Two upright side walls, 370 mm apart over their outsides, carry the headstock of a work positioner. Measure x back from the rear face of the front plate and z from the turning axis. The front plate, 22 mm thick, covers z −205 to 200. It is held to each wall by M8 screws at z −185, −98, −10, 78 and 165, which reach 18 mm in, and by one 10 mm dowel at z −54, 16 mm in. The wall stands on a base plate at z −570 and carries a roof plate at z 185. A thin back cover lies at x 268, with M6 screws at z −530, −195 and 140. The front must be true to the axis after the stand is welded. Loads on the pair: 3.9 kN m about the axis, 760 N m tipping forward. 240 walls a year.

Screws enter the wall's edges, and that sets its thickness: 20 mm leaves 6 mm of steel on either side of an M8 thread. Strength doesn't decide it. The turning moment gives 3,900 / 0.35 = 11 kN up one wall and down the other, and on 268 by 20 mm that is 2 MPa on average. But it enters at the front edge, 134 mm off the wall's middle, and this bending adds 6 MPa there; half the tipping moment, 380 N m, adds 1.6 MPa. Together that is 10 MPa, where S235 of this thickness yields at 225.

The wall is laser-cut from S235 plate, 755 mm high, and welded into the stand. Welding moves the front edges, so both are milled together afterwards. Only the upper 390 mm, behind the front plate, is milled. Below z −205 the edge is set back 3 mm, out of the cutter's way.

Then the edges are drilled: five M8 threads 22 mm deep and a dowel hole 17 mm deep in front, three M6 threads 13 mm deep at the back.

CAD program (CadQuery, mm):

```python
"""Head side, finished and lying flat: x runs back as in the brief, y is the brief's z, and z runs through the thickness."""

import cadquery as cq

PLATE_AT = (1082, -236, 935)
PITCH = {3: 0.5, 4: 0.7, 5: 0.8, 6: 1, 8: 1.25, 10: 1.5, 12: 1.75, 16: 2, 20: 2.5}

RV_160 = dict(outer=280, spigot=240, width=104, front=22, seat=48, pcd=260, screw=12, screws=12, output=190, out_pcd=150, out_screw=12, out_screws=8, bore=36, ring=40)
BEAM_TOP = 340
J7_OUTPUT = 62
HEAD_Y, HEAD_TOP, HEAD_FRONT_T, HEAD_SIDE_T = (J7_OUTPUT + RV_160["seat"], 400), 185, 22, 20
HEAD_BASE_T = 25
FRONT_SCREW_Z, FRONT_DOWEL_Z, FRONT_THREAD, HEAD_DOWEL = (-185, -98, -10, 78, 165), -54, 22, (10, 32)
FRONT_LOW, HEAD_RELIEF = -205, 3         # the rest of the stand lies so far behind the two milled edges that carry the front
HEAD_FLOOR = BEAM_TOP + HEAD_BASE_T - PLATE_AT[2]
HEAD_DEPTH = HEAD_Y[1] - HEAD_Y[0] - HEAD_FRONT_T
HEAD_COVER_SCREWS, HEAD_COVER_THREAD = (-530, -195, 140), 13


def drilled(part, plane, heights, d, depth):
    points = [(height, 0) for height in heights]
    return part.copyWorkplane(cq.Workplane(plane)).pushPoints(points).hole(d, depth)


def tapped(part, plane, heights, size, depth):
    """Blind threads, drilled three pitches deeper."""
    part = drilled(part, plane, heights, size, depth)
    return drilled(part, plane, heights, round(size - PITCH[size] + 0.001, 1), depth + 3 * PITCH[size])


back_edge = cq.Plane(origin=(HEAD_DEPTH, 0, HEAD_SIDE_T / 2), xDir=(0, 1, 0), normal=(1, 0, 0))
front_edge = cq.Plane(origin=(0, 0, HEAD_SIDE_T / 2), xDir=(0, 1, 0), normal=(-1, 0, 0))

part = (
    cq.Workplane("XY")
    .polyline([(HEAD_RELIEF, HEAD_FLOOR), (HEAD_DEPTH, HEAD_FLOOR), (HEAD_DEPTH, HEAD_TOP), (0, HEAD_TOP), (0, FRONT_LOW), (HEAD_RELIEF, FRONT_LOW)])
    .close()
    .extrude(HEAD_SIDE_T)
)
part = tapped(part, back_edge, HEAD_COVER_SCREWS, 6, HEAD_COVER_THREAD)
part = tapped(part, front_edge, FRONT_SCREW_Z, 8, FRONT_THREAD)
part = drilled(part, front_edge, [FRONT_DOWEL_Z], HEAD_DOWEL[0], HEAD_DOWEL[1] / 2 + 1)

result = part
```
